- Folding surface on a cabinet's side for hand tools and test masses, 10 kg in all.
- Carried by two bought folding arms, 190 apart. Each is 12 wide and 16 deep, ends 280 from its pivot, and has M5 threads 60 and 250 from the pivot. The pivots stand 22 off the cabinet's side, and 10 below the upper faces of the raised arms.
- When not used it hangs down against a rubber buffer on the cabinet. The buffer is 14 in diameter, 292 below the pivots and 128 from the middle between the arms, towards the front. A fan's grille starts 471 below the pivots.
- The cabinet's front edge is 158 from the middle between the arms; the shelf must not stand past it.
- People walk by: no sharp edges, and the arms should be out of sight from above.
- 30 a year.

People brush past it and the arms should disappear, so I make a shallow pan used upside down: a flat top with a 20 mm rim folded down on all four sides. The rim leaves 18 inside, which hides arms 16 deep, and it stiffens the edges.

The top is 300 × 320. Half of 300 stays 8 inside the cabinet's front edge. In length it covers the arms and ends 305 from the pivots, well above the fan when it hangs.

DC01 sheet of 2 mm is cut by laser, bent and painted. The corners are relieved, so the four flanges fold without welding. This leaves the flanges' ends open at the corners, where people brush past, and cut square they would be sharp. So the rim's eight free corners are rounded by 5 in the blank, and all cut edges are broken by 0.5 before painting. Four 5.5 holes, 190 apart both ways, take the screws. With the arms under nearly the full length, 10 kg hardly bends the sheet.

The model, in CadQuery:

```python
"""Shelf, drawn upside down: its top is on z = 0 and the rim points to +z. The origin is the top's middle; the arms' pivots lie at y = -145."""

import cadquery as cq

BOTH = (-1, 1)
CLEAR = {3: 3.4, 4: 4.5, 5: 5.5, 6: 6.6, 8: 9, 10: 11, 12: 13.5, 16: 17.5, 20: 22}  # clearance holes, ISO 273
CAB_T = 2
SHELF = (300, 320, 20)
SHELF_CORNER = (12, 15)
RIM_CORNER = 5  # people brush past; all cut edges, drawn sharp here, are also broken by 0.5 before painting
STAY_Y = 95
STAY_SCREWS = (-60, -250)


def folded(plane, w, deep, t, length):
    """Sheet bent at right angles into a channel, inside radius t."""
    x = w / 2
    return (
        cq.Workplane(plane)
        .moveTo(-x, deep)
        .lineTo(-x, 2 * t)
        .tangentArcPoint((-x + 2 * t, 0), relative=False)
        .lineTo(x - 2 * t, 0)
        .tangentArcPoint((x, 2 * t), relative=False)
        .lineTo(x, deep)
        .lineTo(x - t, deep)
        .lineTo(x - t, 2 * t)
        .tangentArcPoint((x - 2 * t, t), relative=False)
        .lineTo(-x + 2 * t, t)
        .tangentArcPoint((-x + t, 2 * t), relative=False)
        .lineTo(-x + t, deep)
        .close()
        .extrude(length / 2, both=True)
    )


def tray(w, h, deep, t):
    """A sheet on z = 0 with four flanges folded up, relieved between them and rounded at their free corners."""
    relief = 2 * t + 0.5
    sides = folded("XZ", w, deep, t, h - 2 * relief).faces(">Z").edges("<Y or >Y").fillet(RIM_CORNER)
    ends = folded("YZ", h, deep, t, w - 2 * relief).faces(">Z").edges("<X or >X").fillet(RIM_CORNER)
    return sides.union(ends)


long, deep, rim = SHELF
# y runs away from the pivots, so it points down when the shelf hangs
holes = (
    cq.Workplane("XY")
    .pushPoints([(s * STAY_Y, SHELF_CORNER[1] - deep / 2 - z) for s in BOTH for z in STAY_SCREWS])
    .circle(CLEAR[5] / 2)
    .extrude(CAB_T)
)
shelf = tray(long, deep, rim, CAB_T).cut(holes)

result = shelf
```
